The rear half of a toy robot's head, which turns by hand on the torso. Datum: neck axis at the torso's top face; the halves meet in the plane across the robot through that axis. 150,000 a year.

- Torso: wall 1.6 mm, hole 13.3 mm, split across the robot through this hole, so that its halves close round the neck. Inside, a steel leaf presses with 18 N on the neck, 9.5 mm to the left of the axis at 1.9 to 4.9 mm below the face. The head must click every 15°.
- Four leads pass down the neck.
- Front half: a screw boss 4.6 mm across at 48.7 mm up, ending 0.9 mm behind the joint; 1.7 mm holes 9 mm either side, 1.8 mm up.
- Speaker: 28 mm across, centre 26.4 mm up, front rim 16 mm behind the joint, sounding backward.
- A lamp board 35 mm wide, its back 14 mm ahead of the joint and 14 to 34.5 mm up, must be kept from moving back.
- Outside at most 62 mm wide, 58 mm above the torso.

Clicks every 15° ask for 24 flats. This half carries half of a 24-sided flange, 19 mm across flats, under a 13 mm journal. The leaf rests on one flat at a time. The neck is bored to 9.6 mm for the leads.

The shell is ABS, 1.6 mm thick, moulded in one straight pull to the rear. Ears, collar and hub are all split at the joint, so nothing is undercut. Two 1.6 mm pins locate the front half at the bottom, and one screw in a deep cup closes the crown.

Round the neck the shell misses its 1.6 mm: floor and collar together are 3 to 5 mm of solid ABS, which sinks and at its thickest takes nearly ten times as long to cool. Before the mould is made, this must be cored from inside, by a pocket open at the joint, which the model still lacks. It must leave 1.6 mm at the collar's underside and inside its edge, which ties the neck to the head, and a rib 1.6 mm thick from each pin back to that edge.

The speaker sits in a round seat with a 24 mm opening. Sound leaves by a ring-shaped slot about 1 mm wide and 20 mm across. Three bridges hold its middle. As drawn, the upper two are too weak: they begin 20.3 mm behind the joint, and where they meet the middle they thin from 0.9 mm to about 0.1 mm. That will not fill reliably, and a child could push the 19 mm disc loose. Before the mould is made, all three must begin 21.3 mm behind the joint, which leaves them at least 1 mm thick.

Two long posts, 16.4 mm either side, run forward past the speaker and end 0.03 mm behind the lamp board. They stop it moving back once the head is closed.

CAD program (FreeCAD, mm):

```python
"""Helmet rear. x is forward, y to the robot's left and z up along the neck axis; the torso's top face, the datum, lies at z = 81."""

import math
import FreeCAD as App
import Part
from FreeCAD import Vector

WALL = 1.6
DRAFT = math.tan(math.radians(0.7))
SIDES = 1, -1
CLEARANCE, WELL, BOSS, CUP = 2.4, 4.6, 4.6, 7.2
GRIP, SPIGOT = 1.5, 0.8
NECK_Z = 81


def polar(r, angle, about=(0, 0)):
    return about[0] + r * math.cos(math.radians(angle)), about[1] + r * math.sin(math.radians(angle))


def prism(points, way):
    """The polygon through the points, extruded."""
    return Part.Face(Part.makePolygon(points + points[:1])).extrude(way)


def turned(p, *steps, seam=0):
    """A round feature along X at p = (y, z), through steps (x, diameter); its profile is drawn at the angle seam."""
    points = [Vector(steps[0][0], *p)]
    points += [Vector(h, *polar(d / 2, seam, p)) for h, d in steps]
    points.append(Vector(steps[-1][0], *p))
    return Part.Face(Part.makePolygon(points + points[:1])).revolve(points[0], Vector(1, 0, 0), 360)


def post(p, root, tip, d):
    """A drafted boss or core pin, d across at its tip."""
    return turned(p, (root, d + 2 * DRAFT * abs(tip - root)), (tip, d))


def trimmed(solid, point, way, by=0.0):
    """The solid cut back to a facet (point, outward direction), moved inward by so much."""
    way = Vector(way).normalize()
    waste = Part.makeBox(120, 120, 60, Vector(-60, -60, 0))
    waste.Placement = App.Placement(point - way * by, App.Rotation(Vector(0, 0, 1), way))
    return solid.cut(waste)


def spline(points, start, end):
    """The cubic through the points at parameters 0, 1, 2..., with the given end derivatives."""
    last = len(points) - 1
    speeds = [start] + [Vector(0, 0, 0)] * (last - 1) + [end]
    for _ in range(30):
        for k in range(1, last):
            speeds[k] = ((points[k + 1] - points[k - 1]) * 3 - speeds[k - 1] - speeds[k + 1]) * 0.25
    third = 1 / 3
    poles = [points[0], points[0] + start * third]
    for k in range(1, last):
        poles.append((points[k] + speeds[k] * third) * 2 - (points[k + 1] - speeds[k + 1] * third))
    poles += [points[-1] - end * third, points[-1]]
    curve = Part.BSplineCurve()
    curve.buildFromPolesMultsKnots(poles, [4] + [1] * (last - 1) + [4], [float(k) for k in range(last + 1)], False, 3)
    return curve


def section(x, y0, y1, z0, z1, n, mid, slope):
    """The rear half of an outline at height x: y0 to y1 wide at mid, out to z0. n: 2 an ellipse, 6 nearly square. It leans in from mid by slope, the draft."""
    y, half, high = (y0 + y1) / 2, (y1 - y0) / 2, z0 - mid
    lean = min(slope * abs(high), 0.6 * half)
    fine = []
    for k in range(401):
        t = k * math.pi / 400
        r = abs(math.sin(t)) ** (2 / n) if 0 < k < 400 else 0
        across = math.copysign(abs(math.cos(t)) ** (2 / n), math.cos(t))
        fine.append(Vector(mid + high * r, y + (half - lean * r) * across, x))
    run = [0]
    for a, b in zip(fine, fine[1:]):
        run.append(run[-1] + (b - a).Length)
    points = [fine[0]]
    for k in range(1, 12):
        s = run[-1] * k / 12
        i = next(i for i in range(400) if run[i + 1] > s)
        points.append(fine[i] + (fine[i + 1] - fine[i]) * ((s - run[i]) / (run[i + 1] - run[i])))
    points.append(fine[-1])
    start, end = [Vector(way * high, -lean, 0).normalize() * (run[-1] / 12) for way in (1, -1)]
    return Part.Wire([spline(points, start, end).toShape(), Part.LineSegment(points[-1], points[0]).toShape()])


def domed(row, depth):
    """Rows that close the end row over depth."""
    x, y0, y1, z0, z1, n, mid = row
    y = (y0 + y1) / 2
    return [(x - depth * (1 - math.sqrt(1 - f * f)), y + (y0 - y) * f, y + (y1 - y) * f, mid + (z0 - mid) * f, mid + (z1 - mid) * f, n, mid) for f in (1, 0.99, 0.97, 0.93, 0.87, 0.8, 0.7, 0.6, 0.5, 0.4, 0.3, 0.2, 0.1)]


def even(rows, count=18):
    """Rows at even steps, on curves that pass through the given ones and never overshoot them."""
    steps = [math.hypot(b[0] - a[0], max(abs(v - u) for u, v in zip(a[1:5], b[1:5]))) for a, b in zip(rows, rows[1:])]
    rates = [[(v - u) / h for u, v in zip(a, b)] for a, b, h in zip(rows, rows[1:], steps)]
    slopes = [rates[0], *([2 * p * q / (p + q) if p * q > 0 else 0 for p, q in zip(a, b)] for a, b in zip(rates, rates[1:])), rates[-1]]
    out = []
    for i in range(count):
        s, k = i * sum(steps) / (count - 1), 0
        while k < len(steps) - 1 and s > steps[k]:
            s, k = s - steps[k], k + 1
        t, h = s / steps[k], steps[k]
        out.append([(1 + 2 * t) * (1 - t) ** 2 * a + t * (1 - t) ** 2 * h * p + t * t * (3 - 2 * t) * b + t * t * (t - 1) * h * q for a, b, p, q in zip(rows[k], rows[k + 1], slopes[k], slopes[k + 1])])
    return out


def body(rows, wall, dome_depth):
    """The rear half of a smooth upright solid through rows (x, y0, y1, z0, z1, n, mid); with wall, the room in it."""
    if wall:
        slope = lambda k, i: (rows[min(k + 1, len(rows) - 1)][i] - rows[max(k - 1, 0)][i]) / (rows[min(k + 1, len(rows) - 1)][0] - rows[max(k - 1, 0)][0])
        rows = [(r[0], *(r[i] + wall * math.hypot(1, slope(k, i)) * (1 if i % 2 else -1) for i in range(1, 5)), *r[5:]) for k, r in enumerate(rows)]
    rows = rows[:-1] + domed((rows[-1][0] - wall, *rows[-1][1:]), dome_depth - wall)
    # the half reaches just past the parting plane, where the shell is cut flat
    rows = [(*r[:6], r[6] + max(wall / 2, 0.01)) for r in even(rows)]
    near = [(rows[max(k - 1, 0)], rows[min(k + 1, len(rows) - 1)]) for k in range(len(rows))]
    steep = [min(math.hypot(1, max(abs(b[1] - a[1]), abs(b[2] - a[2])) / (b[0] - a[0])), 4) for a, b in near]
    return Part.makeLoft([section(*r, 2 * DRAFT * s) for r, s in zip(rows, steep)], True, False, False, 8)


HUB_D, HUB_BORE, HUB_FLATS, HUB_SIDES, HUB_FLANGE = 13, 9.6, 19, 24, (-4.7, -2.1)


def hub():
    """Journal and many-sided flange for the detent spring."""
    flats = [polar(HUB_FLATS / 2 / math.cos(math.pi / HUB_SIDES), (k + 0.5) * 360 / HUB_SIDES) for k in range(HUB_SIDES)]
    flange = prism([Vector(x, y, NECK_Z - 6) for x, y in flats], Vector(0, 0, 5))
    low, high = NECK_Z + HUB_FLANGE[0], NECK_Z + HUB_FLANGE[1]
    drafted = [
        Vector(1, -14, low - DRAFT),
        Vector(1, -14, high + DRAFT),
        Vector(-12, -14, high - 12 * DRAFT),
        Vector(-12, -14, low + 12 * DRAFT),
    ]
    flange = flange.common(prism(drafted, Vector(0, 28, 0)))
    return flange.fuse(Part.makeCylinder(HUB_D / 2, 4.2, Vector(0, 0, NECK_Z - 3)))


HELMET = [(82, -16, 16, -11, 20, 2.5, 0), (86.5, -21, 21, -15, 24.6, 2.5, 0), (94, -24.4, 24.4, -19, 28, 2.3, 0), (103, -26, 26, -21.9, 30.2, 2.2, 0), (135.5, -26.2, 26.2, -22.6, 30.6, 2.15, 0)]
HELMET_DOME, CHIN, NAPE_SLOPE = 25, 82.8, 0.16
EAR_AT, EAR_R, EAR_H, EAR_L = (20.8, 107.8), 9, 11.6, 5.6
COLLAR = 27
SPEAKER_AT, SPEAKER_X, SPEAKER_D, GRILLE_D = (0, 107.4), -16, 28, 20
SCREW_AT, SCREW_SEAT = (0, 129.7), -2.4
HELMET_DOWELS = [(s * 9, 82.8) for s in SIDES]
EYE_BOARD_X = 14


def helmet_skin(by=0.0):
    return trimmed(body(HELMET, by, HELMET_DOME), Vector(0, 0, CHIN), Vector(-NAPE_SLOPE, 0, -1), by)


def ears(by=0.0):
    ball = Part.makeSphere(1, Vector(0, 0, 0), Vector(1, 0, 0))
    oval = ball.transformGeometry(App.Matrix(
        EAR_L - by * 0.7, 0, 0, 0,
        0, EAR_R - by, 0, 0,
        0, 0, EAR_H - by, 0,
        0, 0, 0, 1))
    return [oval.translated(Vector(by / 3, s * EAR_AT[0], EAR_AT[1])) for s in SIDES]


def helmet_half():
    """Shell with half of each ear, of the collar and of the neck's hub."""
    half = helmet_skin()
    for ear in ears():
        half = half.fuse(ear)
    collar = Part.makeCylinder(COLLAR / 2, CHIN + 3 - NECK_Z, Vector(0, 0, NECK_Z))
    half = half.fuse(trimmed(collar, Vector(0, 0, NECK_Z + 0.15), Vector(-DRAFT, 0, -1)))
    half = half.fuse(hub())
    half = half.cut(Part.makeBox(60, 100, 100, Vector(0, -50, 60)))
    half = half.cut(helmet_skin(WALL))
    for ear in ears(WALL):
        half = half.cut(ear)
    return half.cut(Part.makeCylinder(HUB_BORE / 2, CHIN + 5 - (NECK_Z - 6), Vector(0, 0, NECK_Z - 6)))


def make_helmet_rear():
    shell = helmet_half()
    # bosses and ribs end inside the wall
    skin = helmet_skin(WALL / 2)

    seat = turned(SPEAKER_AT, (-26, 31.4), (SPEAKER_X + 2.5, 31))
    seat = seat.cut(turned(SPEAKER_AT, (-27, 23.6), (SPEAKER_X, 24), (SPEAKER_X, SPEAKER_D + 0.3), (SPEAKER_X + 3, SPEAKER_D + 0.6)))
    shell = shell.fuse(seat.common(skin))

    joint = SCREW_SEAT + GRIP
    cup = post(SCREW_AT, -22, joint + SPIGOT, CUP)
    shell = shell.fuse(cup.common(skin))

    # these posts keep the lamp board from moving back
    room = skin.fuse(Part.makeBox(20, 44, 20, Vector(-3, -22, 98)))
    for s in SIDES:
        shell = shell.fuse(post((s * 16.4, SPEAKER_AT[1]), -22, EYE_BOARD_X - 0.03, 2.8).common(room))

    for p in HELMET_DOWELS:
        shell = shell.fuse(turned(p, (-1, 1.6), (1.6, 1.6), (2, 1.1)))

    ring = turned(SPEAKER_AT, (-26, GRILLE_D + 1.3), (-17, GRILLE_D + 1), seam=270)
    ring = ring.cut(turned(SPEAKER_AT, (-26, GRILLE_D - 1.3), (-17, GRILLE_D - 1), seam=270))
    for a in (30, 150, 270):
        corners = [SPEAKER_AT, polar(15, a - 30, SPEAKER_AT), polar(15, a + 30, SPEAKER_AT)]
        ring = ring.cut(prism([Vector(-20.3, *p) for p in corners], Vector(4.3, 0, 0)))
    shell = shell.cut(ring)

    # the head's well, the clearance hole, and the socket that centres the boss
    well = turned(
        SCREW_AT,
        (-22, WELL + 2 * DRAFT * abs(SCREW_SEAT + 22)),
        (SCREW_SEAT, WELL),
        (SCREW_SEAT, CLEARANCE),
        (joint, CLEARANCE),
        (joint, BOSS + 0.15),
        (joint + SPIGOT + 0.1, BOSS + 0.5),
    )
    return shell.cut(well)


result = make_helmet_rear()
Part.show(result)
```
